We need the screw that squeezes a lamp's friction joints and sets how stiff they are. Datum is the floor of a round recess in the outer barrel, 12.8 mm across and 2.9 deep; the barrel is 14 mm across.

Four disc springs, 12.5 × 6.2 × 0.7, sit in the recess. Set, they stand 3.14 mm high at the shoulder (800 N) and 3.4 at the elbow (460 N); pressed flat, 2.8. They must stay centred, and nobody should be able to flatten them. Below the floor a 6.2 mm bore leads to the hinge spindle, whose end lies 4.1 mm down with an M4 thread 8 mm deep.

The outer end shows, so it should look tidy, but a fitter must be able to adjust it with a key. One design for both joints: 40,000 a year.

The 14 mm head is wider than the recess, so it lands on the barrel at 2.9 mm, just before the springs go flat at 2.8. Under the head a 5.9 mm guide, 3.5 long, centres the springs at either setting.

From the head to the tip is 12.5 mm. At the shoulder that puts 12.5 − 3.14 − 4.1 = 5.3 mm into the spindle's thread, at the elbow 5.0, and there is still depth left to tighten as the washers wear. At 800 N the M4 thread carries 800 / 8.8 = 91 MPa.

It is cold-headed from C10C steel, with the thread rolled on a 3.55 mm shank. A 2 mm taper joins guide and shank without a sharp step. The head is 1.8 mm thick with a 0.4 mm rounded edge. A 3 mm hex socket, 2.5 deep, runs on into the thick guide. Tumbling and nickel plate finish it.

The part in CadQuery (millimetres):

```python
"""Pivot screw, tip down. z = 0 is the underside of the head, 3.14 above the recess floor at the shoulder and 3.4 at the elbow."""

import math

import cadquery as cq

OUTER_D = 14
CAP_T = 1.8
EDGE = 0.4
PIVOT_D = 5.9
SCREW_L, SCREW_THREAD, SCREW_THREAD_L, SHANK_D, HEX_AF, HEX_DEPTH = 12.5, 4, 6.3, 3.55, 3, 2.5
GUIDE_L = 3.5
SCREW_TAPER = 2

cap = cq.Workplane("XY").circle(OUTER_D / 2).extrude(CAP_T).edges(">Z").fillet(EDGE)

shank = (
    cq.Workplane("XZ")
    .polyline([
        (0, 0),
        (PIVOT_D / 2, 0),
        (PIVOT_D / 2, -GUIDE_L),
        (SHANK_D / 2, -GUIDE_L - SCREW_TAPER),
        (SHANK_D / 2, SCREW_THREAD_L - SCREW_L),
        (SCREW_THREAD / 2, SCREW_THREAD_L - SCREW_L),  # M4
        (SCREW_THREAD / 2, -SCREW_L),
        (0, -SCREW_L),
    ])
    .close()
    .revolve(360, (0, 0, 0), (0, 1, 0))
)

# the key sets the friction
key = (
    cq.Workplane("XY", origin=(0, 0, CAP_T))
    .polygon(6, HEX_AF / math.cos(math.pi / 6))
    .extrude(-HEX_DEPTH)
)

result = cap.union(shank).cut(key)
```
